This piece joins two drives in a walking robot's hip: the roll drive turns it, and it holds the output of the pitch drive. Datum is the hip centre, where both axes cross.

- Roll output: face 81 mm behind the centre, facing forward. Pilot 28 mm, 2 high; twelve M5 on 66 mm; 4 mm dowel on that circle, outboard.
- Pitch output: face 45 mm inboard, facing inboard. Pilot 28 mm, 2 high; twelve M6 on 76 mm; 5 mm dowel on that circle, at the rear.

The thigh's ring swings about the pitch axis. It is 129 mm across from 44 to 34 mm inboard, and 135 mm further out. Below, it widens into a foot for the thigh, which also begins 44 mm inboard. With the thigh swung back to its limit of 30°, the foot's rear edge is 65.5 mm behind the centre at 36 mm below it. The roll drive's carrier begins 82 mm behind the centre.

Rated and peak torques are 165 and 460 N m in pitch, 137 and 330 in roll. Indoor use. Forty a year, for left and right hips; one shape for both would halve the programs.

The two output faces stand at right angles, so the shortest link is an angle: an 11 mm plate on the pitch output and a 12 mm plate on the roll output. I mill it from 7075-T6 in one piece, because a joint at the corner would carry both torques.

Each torque twists the other drive's plate. Both are 72 mm wide at the neck. Pitch peak gives 460 N m / (0.3 × 72 × 12²) = 148 MPa of shear, and roll peak 330 / (0.3 × 72 × 11²) = 126. Rated pitch gives 53.

The plates end in round heads of 94 and 82 mm, which leave over 3 mm of metal outside the counterbores. The screw heads are sunk. The inner corner has a 6.5 mm fillet, which still clears the thigh's ring by about 0.6 mm, but the ring's foot by only 0.2 mm when the thigh is swung fully back. About half a degree further they touch, so the pitch drive must stop at 30°. The outer corner is rounded to 14 mm.

The shape is the same above and below its middle, so it serves the left hip when turned over.

The model, in CadQuery:

```python
"""Roll bracket."""

import math
import cadquery as cq

LEAD = 0.5  # lead-in chamfer of bores and spigots
METRIC = {5: (5.5, 9.5), 6: (6.6, 11)}  # clearance hole, counterbore
SPIGOT = 28  # pilot of the output flange

# face: level of the link's face above the module's seat
# output: screws: count, thread, circle, grip in the link
A = {"face": 11, "output": (12, 6, 76, 4.5), "dowel": 5}
B = {"pilot": 86, "face": 10, "output": (12, 5, 66, 4.5), "dowel": 4}


def polar(radius, angle):
    return radius * math.cos(math.radians(angle)), radius * math.sin(math.radians(angle))


def necked(plane, r, half, reach, blend, thick):
    """A plate with a round head that blends into a neck of that half width, which ends at reach along x."""
    x, y = reach - 0.5, half + blend  # centre of the hollow
    way = math.degrees(math.atan2(-y, x) - math.acos((r + blend) / math.hypot(x, y)))
    ax, ay = polar(r, way)
    dx, dy = polar(blend, way)
    bx, by = x - dx, -y - dy
    return (
        cq.Workplane(plane)
        .moveTo(ax, ay)
        .lineTo(bx, by)
        .tangentArcPoint((x, -half), relative=False)
        .lineTo(reach, -half)
        .lineTo(reach, half)
        .lineTo(x, half)
        .tangentArcPoint((bx, -by), relative=False)
        .lineTo(ax, -ay)
        .threePointArc((-r, 0), (ax, ay))
        .close()
        .extrude(thick)
    )


def follow(body, m, face, thick):
    """Seats a link of that thickness on a module's output: pilot bore, dowel hole, and sunk screws."""
    count, d, pcd, grip = m["output"]
    clear, sink = METRIC[d]
    heads = cq.Plane(face.origin - face.zDir * thick, face.xDir, face.zDir * -1)
    body = (
        body.copyWorkplane(cq.Workplane(face))
        .pushPoints([(0, 0)])
        .cskHole(SPIGOT, SPIGOT + 2 * LEAD, 90, depth=thick)
        .pushPoints([(pcd / 2, 0)])
        .hole(m["dowel"], depth=thick)
    )
    return (
        body.copyWorkplane(cq.Workplane(heads))
        .polarArray(pcd / 2, 180 / count, 360, count)
        .cboreHole(clear, sink, thick - grip, depth=thick)
    )


HIP_ROLL_SEAT = 91  # x, from the hip centre
HIP_PITCH_SEAT = -34  # y
ROLL_BACK = 12
ROLL_SIDE = 11

back, outer = HIP_ROLL_SEAT - B["face"], HIP_PITCH_SEAT - A["face"]
front, inner, half = back - ROLL_BACK, outer - ROLL_SIDE, 36

side_plate = necked(cq.Plane((0, inner, 0), (1, 0, 0), (0, 1, 0)), 47, half, 50, 20, ROLL_SIDE)
corner = (
    cq.Workplane("XY")
    .polyline([(50, inner), (back, inner), (back, 0), (front, 0), (front, outer), (50, outer)])
    .close()
    .extrude(half, both=True)
    .edges(cq.selectors.NearestToPointSelector((back, inner, 0)))
    .fillet(14)
    .edges(cq.selectors.NearestToPointSelector((front, outer, 0)))
    .fillet(6.5)
)
back_plate = necked(cq.Plane((front, 0, 0), (0, -1, 0), (1, 0, 0)), B["pilot"] / 2 - 2, half, 30, 20, ROLL_BACK)

bracket = side_plate.union(corner).union(back_plate)
bracket = follow(bracket, B, cq.Plane((back, 0, 0), (0, 1, 0), (1, 0, 0)), ROLL_BACK)
bracket = follow(bracket, A, cq.Plane((0, outer, 0), (1, 0, 0), (0, 1, 0)), ROLL_SIDE)

result = bracket
```
